Four of these hold each handcuff's lock case together, and nobody may be able to undo them.
- Stack: a 2 mm plate, a 4.2 mm spacer and a 2 mm plate, all hardened, with 2.6 mm holes in line.
- Load: a 2,200 N pull on the chain can pass from the spacer into both plates through the four, 550 N each.
- Room: the nearest plate edge is 3.4 mm from the hole's centre, and its last 0.45 mm is rounded. Up to 1.9 mm may stand out on each face.
- The plates are already plated when the case is closed. Hands and clothing rub over the faces.
- Sweat and rain.
- 800,000 a year.

The load is light: 550 N over two shear faces of 5.3 mm² each is 52 MPa. Forming and rust decide the material instead. A soft stainless cold-heading steel, 1.4567, lets the second head be upset in a press against finished plates, and lets the shank swell to fill its holes. The rivet is headed from wire with one dome and left unplated. A plain cold-heading steel such as C10C would need nickel plating, which does not survive on the second head: spreading the shank from 2.6 to 4.6 mm stretches it by up to 77% at the rim, so it cracks, and sweat and rain rust the steel beneath. The stainless steel has no plating to lose, and 52 MPa is light for it too.

Both ends finish as the same low dome, 4.6 mm across and 1 mm high with a 0.2 mm rim. It gives a driver no grip and does not catch on cloth. Its 2.3 mm radius stays on the flat of the plate, clear of the rounded edge. The shape drawn is the rivet as set, over the full 8.2 mm stack.

CAD program (CadQuery, mm):

```python
"""Case rivet, as set: stainless cold-heading steel 1.4567, unplated."""

import math

import cadquery as cq

PLATE_T = 2
GAP = 4.2
FACE = GAP / 2 + PLATE_T
RIVET_D, RIVET_HEAD, HEAD_H, HEAD_RIM = 2.6, 4.6, 1, 0.2
shank = RIVET_D
head = RIVET_HEAD

# domed head: a sphere centred on the rivet's axis
top = FACE + HEAD_H
rise = HEAD_H - HEAD_RIM
dome_r = ((head / 2) ** 2 + rise**2) / (2 * rise)
half_angle = math.asin(head / 2 / dome_r) / 2
mid_x = dome_r * math.sin(half_angle)
mid_z = top - dome_r * (1 - math.cos(half_angle))

result = (
    cq.Workplane("XZ")
    .moveTo(0, top)
    .threePointArc((mid_x, mid_z), (head / 2, FACE + HEAD_RIM))
    .lineTo(head / 2, FACE)
    .lineTo(shank / 2, FACE)
    .lineTo(shank / 2, -FACE)
    .lineTo(head / 2, -FACE)
    .lineTo(head / 2, -FACE - HEAD_RIM)
    .threePointArc((mid_x, -mid_z), (0, -top))
    .close()
    .revolve(360, (0, 0, 0), (0, 1, 0))
)
```
